The lower end of each quadcopter leg is a plain 6 mm rod, sawn square, which would dig into turf and scratch floors. It needs a foot that a trainee can push on by hand and that stays on in flight. The leg leans 5° from vertical. Standing loaded, each foot carries 11 N, and 21 N when two touch first. It lands on grass, grit and hard floors. With four to an aircraft, 4,000 are needed a year, and some will be lost.

A soft cap in TPU grips the rod by its own stretch, so it needs no glue and a lost one is replaced in seconds. The hole is 5.6 mm for a 6 mm rod and 11 mm deep, with a 0.4 mm chamfer at the mouth to start the rod.

Under the rod's end is a 3 mm sole. At 21 N the sawn end presses on it with 21/28 = 0.75 MPa, which should not punch through. The foot is 14 mm high and about 10.5 mm across, leaving a wall of some 2.4 mm round the rod.

Because the leg leans, the foot lands on its edge, so the lower rim is rounded to 1.5 mm. The outside tapers by 0.4 mm in diameter to leave the mould.

The model, in FreeCAD:

```python
"""Foot."""

import FreeCAD as App
import Part
from FreeCAD import Vector

ROD_GRIP = 5.6
FOOT_D, FOOT_H, FOOT_SOLE, FOOT_R = 10.5, 14, 3, 1.5

foot = Part.makeCone(FOOT_D / 2 - 0.1, FOOT_D / 2 + 0.1, FOOT_H)
foot = foot.makeFillet(FOOT_R, [e for e in foot.Edges if e.CenterOfMass.z < 0.01])
foot = foot.cut(Part.makeCylinder(ROD_GRIP / 2, FOOT_H, Vector(0, 0, FOOT_SOLE)))
top_edges = [e for e in foot.Edges if e.CenterOfMass.z > FOOT_H - 0.01]
foot = foot.makeChamfer(0.4, [min(top_edges, key=lambda e: e.Length)])

result = foot
Part.show(result)
```
